- Finger and thumb turn this handle to pierce a can and to shut a small gas tap.
- It is pressed for good onto the end of a steel stem: 5 mm diameter, straight knurl, 5.5 mm of it inside the handle.
- Shutting takes 0.8 N m with at most 40 N from each finger. A rough hand reaches 2 N m.
- It must turn inside a 40 mm circle about the stem, and may rise 8.9 mm above its own underside, which keeps the shut valve within 60 mm.
- Worked with bare or gloved hands in engine bays, and dropped from 1 m.
- 50,000 a year for a low-priced product.

At 40 N a finger, 0.8 N m needs the fingers at least 10 mm from the axis. Two wings spanning 33.5 mm put them at about 13.3 mm, so each pushes with 30 N, and the handle still clears the 40 mm circle.

Die-cast zinc suits the shape and the volume. The mould opens along the stem's axis, so the sides have 2° of draft and are widest just above the rounded lower rim. The casting is tumbled and yellow passivated.

The wings taper from 5 mm at the centreline to 2.8 mm at the tip, since the bending is greatest at the hub. At 2 N m the root sees about 550 N mm / 20 mm³ = 28 MPa. Corners have 1 mm blends and the rims 0.6 mm, for the fingers.

The 12 mm hub leaves about 3 mm of wall or more round a drilled 4.9 mm socket. That is 0.1 mm under the stem, and the knurl bites into it. Its grip at 2 N m is to be tested. The socket is blind, so the top stays closed.

The part in CadQuery (millimetres):

```python
"""Handle."""

from math import radians, tan
import cadquery as cq

JIG_DRILL_POINT = 118
HUB_D, HANDLE_H, SPAN, WING_ROOT, WING_TIP = 12, 7.8, 33.5, 5, 2.8
BLEND_R, RIM_R, DRAFT = 1, 0.6, 2
GRIP_D, GRIP_L = 4.9, 5.5  # socket for the stem's knurl


def rise(d0, d1, angle=90):
    """Length of a cone of that included angle between two diameters."""
    return abs(d1 - d0) / 2 / tan(radians(angle / 2))


GRIP = [(GRIP_D, 0), (GRIP_D, GRIP_L), (0, GRIP_L + rise(0, GRIP_D, JIG_DRILL_POINT))]


def half(outline):
    """The half section of a turned outline, closed along the axis."""
    points = [(0, outline[0][1]), *[(d / 2, z) for d, z in outline if d], (0, outline[-1][1])]
    return cq.Workplane("XZ").polyline(points).close()


wings = [
    (0, -WING_ROOT / 2),
    (SPAN / 2, -WING_TIP / 2),
    (SPAN / 2, WING_TIP / 2),
    (0, WING_ROOT / 2),
    (-SPAN / 2, WING_TIP / 2),
    (-SPAN / 2, -WING_TIP / 2),
    (0, -WING_ROOT / 2),
]
plan = cq.Sketch().circle(HUB_D / 2).polygon(wings).clean().vertices().fillet(BLEND_R)

handle = (
    cq.Workplane("XY")
    .placeSketch(plan)
    .extrude(HANDLE_H, taper=DRAFT)
    .faces("|Z")
    .edges()
    .fillet(RIM_R)
    .cut(half(GRIP).revolve(360, (0, 0, 0), (0, 1, 0)))
)

result = handle
```
